We need a saddle to hold a small motor on the floor of a toy boat. The motor is a plain can, 24.4 mm in diameter and 18.3 mm long, weighing 20 g, and it lies on its side. Its axis is 13.8 mm above the saddle's underside. The floor gets a shallow seat cut to your footprint.

A belt runs 7 mm in front of the can's face, so the face must come to the same place in every boat without measuring. The face carries a boss 6.2 mm in diameter and 1.5 mm high, then the shaft with a pulley up to 6.5 mm across; keep clear of them. The belt pulls 0.4 N, up and aft. The can is glued in from above. Expect damp. 2,000 a year.

The saddle has two jobs: it carries the can and it stops its face 7 mm behind the belt's plane. One cut does both. A block of spruce, 20 x 14 x 4.5 mm, is routed on end with an arc of 24.5 mm diameter, 11 mm deep. The floor of that pocket is left as a 3 mm thick shoulder. The can slides against it, and the belt's plane is set.

The 24.5 mm arc leaves 0.05 mm all round for glue. At its lowest point 1.55 mm of wood remains. The shoulder stands 2.95 mm above that, enough to catch the can's face. Its top is still more than 6 mm under the boss and the pulley.

The arc is about 17 mm round and gives some 190 mm² of glue. Belt pull and weight together come to 0.6 N, so the bond is barely loaded, and the rear 7 mm of the can may overhang.

The model, in build123d:

```python
"""Motor bed, with its underside at z = 0. The hollow is open toward -Y, and ends at the shoulder."""

from build123d import *

PLY = 2.5  # the boat's floor
GLUE_PLAY = 0.1  # on the can's diameter
MOTOR_Z = 15.5  # the can's axis over the floor's underside
MOTOR_D = 24.4
BED_LENGTH, BED_WIDTH, BED_HEIGHT, BED_SHOULDER, BED_SEAT = 20, 14, 4.5, 3, 0.8  # saddle under the motor; its shoulder stops the can's face 7 behind the belt's plane, and BED_SEAT is the depth of the seat in the floor

with BuildPart() as bed:
    Box(BED_LENGTH, BED_WIDTH, BED_HEIGHT, align=(Align.CENTER, Align.CENTER, Align.MIN))
    with BuildSketch(Plane.XZ.offset(BED_WIDTH / 2)):
        with Locations((0, MOTOR_Z - PLY + BED_SEAT)):
            Circle((MOTOR_D + GLUE_PLAY) / 2)
    extrude(amount=BED_SHOULDER - BED_WIDTH, mode=Mode.SUBTRACT)

result = bed.part
```
